Near the tail of a milling spindle, a collar on the shaft takes the reaction of the tool release cylinder, and the rotor is balanced there. Distances in mm behind a shoulder on the shaft.

1. Shaft: 54.03 across from 0 to 20, then 53 to 60. It is hollow, bore 36.
2. Cylinder boss: a ring that does not turn, 69 to 81 across, waits 0.5 ahead of the shoulder. With the shaft stopped, it pushes rearward with up to 17.3 kN.
3. A hub, 82 across its front face and firmly backed, stands at 62.
4. The shaft turns at 12,000 rpm. This end overhangs its bearings, so every gram lowers the bending speed.
5. Balancing uses M6 set screws, reached from outside.
6. 400 a year.

The collar is shrunk on, since a key would upset the balance. With 0.03 mm of interference on 54 mm, the 20 mm seat holds 8 to 9 kN by friction. The push is 17.3 kN, so the collar runs on to the hub and leans on it.

That long part need only carry thrust, so it is a shell, 76 mm inside and 82 mm outside. Its section of 744 mm² sees 23 MPa at most. Bored to 54 mm all through, the collar would weigh 0.74 kg more.

C45 is strong enough for these stresses. The piece is turned from bar and the seat ground.

Eight M6 holes are tapped into the solid web, 10 mm from the front, where the wall is 14 mm thick. The front face is plain, so its outer part can be ground to set the gap to the boss.

The model, in build123d:

```python
"""Balance collar."""

from build123d import *

EDGE = 0.5
M6 = (6, 1)
EIGHT = range(0, 360, 45)
TAIL_Z = 440
WEB_D = 54
WEB_L = 20
ROOT_R = 0.6
BALANCE_D = 82
HUB_Z = 502
BALANCE_L, HOLLOW_D, COLLAR_THREAD_L = HUB_Z - TAIL_Z, 76, 7
BALANCE_COLLAR = ([(BALANCE_D, 0, EDGE), (BALANCE_D, BALANCE_L, EDGE)], [(WEB_D, 0, 0.3), (WEB_D, WEB_L, 1), (HOLLOW_D, WEB_L), (HOLLOW_D, BALANCE_L, 0.3)])
RIM = Rot(0, 90, 0)


def around(circle, angles, z, facing):
    """Places on a circle whose z axes point to the front, to the rear or out of the rim."""
    return [Rot(0, 0, angle) * Pos(circle / 2, 0, z) * facing for angle in angles]


def section(outside, inside, roots=()):
    """Half the section of a turned piece; roots are the corners that have a radius."""
    corners = outside + inside[::-1]
    with BuildSketch(Plane.XZ) as half:
        Polygon(*[(d / 2, z) for d, z, *_ in corners], align=None)
        for d, z, size in [corner for corner in corners if len(corner) == 3]:
            chamfer(half.vertices().sort_by_distance((d / 2, z))[0], size)
        for d, z in roots:
            fillet(half.vertices().sort_by_distance((d / 2, z))[0], ROOT_R)
    return half.sketch


def core(thread):
    return round(thread[0] - thread[1], 1)


def tapped_hole(thread, depth, run_out=3):
    d, pitch = thread
    CounterSinkHole(d / 2, d / 2 + EDGE, depth, 90)
    Hole(core(thread) / 2, depth + run_out * pitch)


with BuildPart() as collar:
    revolve(section(*BALANCE_COLLAR), Axis.Z)
    with Locations(around(BALANCE_D, EIGHT, WEB_L / 2, RIM)):  # for balancing screws
        tapped_hole(M6, COLLAR_THREAD_L)

result = collar.part
```
